This shaft carries the belt's torque into a strain wave reducer and also takes a holding brake. Along it, measured outward from the seat of the reducer's fixed ring, sit a 6 mm bore bearing from −19 to −14 mm, the 8 mm bore wave generator from 0 to 12.2 with set screws at 9.85, an 8 mm bore bearing from 13 to 18 whose inner ring is 10.6 mm across, an 8 mm lip seal from 18.5 to 21.5, an 8 mm bore pulley from 22.7 to 31.3 with set screws at 27, and a brake disc from 33.5 to 41.5 whose 8 mm bore has a flat 3.5 mm from the centre. It turns at up to 1,820 rpm, in grease as far as the seal and dry beyond it, and carries 0.61 N m at peak; 2,000 are needed a year.

The bores set the diameters, not the strength: taken as 7.5 mm round at the flats, the shaft sees 16 × 610 / (π × 7.5³) = 7 MPa. C45 is ample. It is turned from both ends in a collet, and the flats are milled afterwards.

A 10 mm collar, 0.8 mm thick, separates generator and outer bearing; it touches only the bearing's inner ring. A clip in a 7 mm groove holds the generator against it from the other side. The inner end steps down to 6 mm, which gives the small bearing its shoulder.

Both flats are 0.5 mm deep. The short one takes a generator set screw. The long one runs from 23.5 mm to the end at 43 mm and drives pulley and brake; it starts 2 mm past the seal, so the lip runs on a full round.

CAD program (CadQuery, mm):

```python
"""Input shaft."""

import cadquery as cq

EDGE = 0.5
SHOULDER_EDGE = 0.3
SHAFT_D = 8
HUB_H = 12.2
FLAT = 0.5  # depth of the flats that set screws and brake hubs drive on
BEARING_BORE = 6
BEARING_W = 5
LARGE_CLAMP_Z = -14
CAP_BEARING_Z = 13
INPUT_SHAFT_FLATS = ((7.8, 11.9), (23.5, 43))

start, end = LARGE_CLAMP_Z - BEARING_W, 43
r_bearing, r_shaft, r_collar, r_groove = BEARING_BORE / 2, SHAFT_D / 2, 10 / 2, 7 / 2

# (r, z) corners of the stepped outside, with each open edge chamfered
profile = [
    (0, start),
    (r_bearing - EDGE, start),
    (r_bearing, start + EDGE),
    (r_bearing, LARGE_CLAMP_Z),
    (r_shaft - SHOULDER_EDGE, LARGE_CLAMP_Z),
    (r_shaft, LARGE_CLAMP_Z + SHOULDER_EDGE),
    (r_shaft, -0.95),
    (r_groove, -0.95),
    (r_groove, 0),
    (r_shaft, 0),
    (r_shaft, HUB_H),
    (r_collar - SHOULDER_EDGE, HUB_H),
    (r_collar, HUB_H + SHOULDER_EDGE),
    (r_collar, CAP_BEARING_Z - SHOULDER_EDGE),
    (r_collar - SHOULDER_EDGE, CAP_BEARING_Z),
    (r_shaft, CAP_BEARING_Z),
    (r_shaft, end - EDGE),
    (r_shaft - EDGE, end),
    (0, end),
]

shaft = cq.Workplane("XZ").polyline(profile).close().revolve(360, (0, 0), (0, 1))

for z0, z1 in INPUT_SHAFT_FLATS:
    flat = (
        cq.Workplane("XY", origin=(0, FLAT - r_shaft - 0.5, z0))
        .rect(SHAFT_D, 1)
        .extrude(z1 - z0)
    )
    shaft = shaft.cut(flat)

result = shaft
```
